A toothed belt, 16 mm wide, ends in a grooved shoe on top of a rail. We need what holds the belt down in it, so that its six teeth can't climb out.

Datum: the centre of the M5 screw that holds the shoe to the rail, and the rail's top face. The shoe is 19 mm wide. It reaches 7 mm behind the screw and 37 mm in front of it, where the belt lies. Its heel and side walls are 3.6 mm high; the belt's back stands at 3.7 mm.

The belt pulls with up to 300 N, which the teeth take. A carriage passes over the shoe's front end and must not touch: a channel in its underside, 21 mm wide and centred on the shoe, is 7.75 mm above the rail, and the underside beside it 4.95 mm. Dry indoor air with paper dust. We build 1,200 of these a year.

The belt stands 0.1 mm proud of the shoe, so a flat plate that is screwed down until it meets the heel squeezes it by that much at most. The shoe, not the fitter's hand, sets this limit.

The squeeze is full only near the screw. About 75 N, spread over the 32 mm in front of the screw's head, bends the plate's front end up by 0.1 mm, and so little hardly dents the belt: there the plate rides on the belt, just clear of the walls. The teeth stay in all the same. Their 20 degree flanks turn 300 N into at most 110 N upward, and if all of that came at the front end, it would lift by 0.4 mm; the teeth are 1.2 mm high.

It is laser cut from aluminium sheet and tumbled, with no bends and no machining. The outline follows the shoe, 44 x 19 mm, with corners of 2 mm, so it covers all six teeth and both walls. One 5.5 mm hole takes the screw that already holds the shoe.

At 3.04 mm thick its top lies 6.64 mm above the rail, 1.1 mm under the passing carriage, or 0.7 mm with its front end lifted by 0.4 mm. The carriage's channel leaves 1 mm on each side, so the fitter holds the plate's edges flush with the shoe's while tightening the screw. A 4.76 mm plate would stand at 8.36 mm and be hit.

The model, in FreeCAD:

```python
"""Belt plate. The origin is on the screw's axis in the plate's top face, 6.64 above the rail; the belt lies toward -x."""

import FreeCAD as App
import Part
from FreeCAD import Vector

CLEAR = {2: 2.4, 3: 3.4, 4: 4.5, 5: 5.5, 6: 6.6}
BELT_PITCH = 5
SHOE_TEETH = 6
SHOE_HEEL = 14
SHOE_W = 19
BELT_PLATE_T = 3.04
SHOE_X = (-SHOE_HEEL / 2 - SHOE_TEETH * BELT_PITCH, SHOE_HEEL / 2)      # from its screw

plate = Part.makeBox(SHOE_X[1] - SHOE_X[0], SHOE_W, BELT_PLATE_T,
                     Vector(SHOE_X[0], -SHOE_W / 2, -BELT_PLATE_T))
corners = [e for e in plate.Edges if e.BoundBox.ZLength > BELT_PLATE_T / 2]
plate = plate.makeFillet(2, corners)
plate = plate.cut(Part.makeCylinder(CLEAR[5] / 2, BELT_PLATE_T + 2, Vector(0, 0, -BELT_PLATE_T - 1)))

result = plate
Part.show(result)
```
